Bottom cross-member of the arch that carries a robot's screen head. It lies on the sheet-steel deck and ties three uprights together. Datum: the rail's middle, y across the robot, x rearward.

1. The outer uprights' inner faces are 294 mm apart, and both are 30 mm deep.
2. The centre upright, 30 mm square and leaning 3° forward, stands on the rail; its foot is 20 mm above the deck.
3. Two M6 bolts come up through the deck at y ±135 mm and hold the arch down. Each has a nut plate, 22 × 22 × 6 mm, which has to lie above the deck and may not show.
4. A 13 mm cable conduit, leaning 3° forward like the uprights, passes from the deck at x 1, y 0 into the centre upright. Plugs need an 18 mm passage.
5. Arch and head weigh 6.2 kg; a 100 N slap comes on top. Two gussets, screwed to the outer uprights and to the tray in front of the rail, brace the arch against tipping forward and back.

The nut plates have to be hidden above the deck, so the rail must be hollow. I use rectangular S235 tube, 30 × 20 × 2 mm: 30 mm matches the uprights' depth, and 20 mm brings the centre upright's foot to its height. The inside is 26 × 16 mm, enough for a 22 mm nut plate 6 mm thick. The plates slide in from the open ends before the outer uprights close them.

The tube is sawn square to 294 mm and drilled in a jig. Two 6.6 mm holes at ±135 mm go through the lower wall only, so no bolt or hole shows on top. They sit 12 mm from the ends, close to the uprights whose load they hold.

One 18 mm hole runs through both walls for the conduit and plugs. It is 1 mm behind the rail's middle, in line with the conduit where it meets the deck. Across the 30 mm width it still leaves 4.9 mm or more on each side.

The model, in FreeCAD:

```python
"""Low rail."""

from math import radians, tan

import FreeCAD as App
import Part
from FreeCAD import Vector

CLEARANCE = {3: 3.4, 4: 4.5, 5: 5.5, 6: 6.6}
HEAD_LEAD_HOLE = 18
TRAY_W = 354
TUBE, TUBE_WALL, TUBE_R, LEAN = 30, 2, 3, 3
ARCH_X = 254.5
LOW_RAIL_H = 20
ARCH_BOLT_Y = 135
LOW_RAIL_X = ARCH_X - LOW_RAIL_H * tan(radians(LEAN))
ARCH_BOLTS = [(LOW_RAIL_X, y) for y in (-ARCH_BOLT_Y, ARCH_BOLT_Y)]


def both(size):
    return -size / 2, size / 2


def pins(d, places, start, end):
    return [Part.makeCylinder(d / 2, end - start, Vector(x, y, start)) for x, y in places]


def pad(size, r, start, end):
    """A rounded rectangle, drawn at start."""
    width, height = size
    box = Part.makeBox(width, end - start, height, Vector(-width / 2, start, -height / 2))
    corners = [e for e in box.Edges if e.BoundBox.YLength > (end - start) / 2]
    return box.makeFillet(r, corners)


def tube(size, start, end):
    outside = pad(size, TUBE_R, start, end)
    inside = pad(tuple(s - 2 * TUBE_WALL for s in size), TUBE_R - TUBE_WALL, start, end)
    return outside.cut(inside)


part = tube((TUBE, LOW_RAIL_H), *both(TRAY_W - 2 * TUBE))
holes = pins(HEAD_LEAD_HOLE, [(ARCH_X - LOW_RAIL_X, 0)], *both(LOW_RAIL_H))
holes += pins(CLEARANCE[6], [(0, y) for _, y in ARCH_BOLTS], -LOW_RAIL_H / 2, 0)

result = part.cut(holes)
Part.show(result)
```
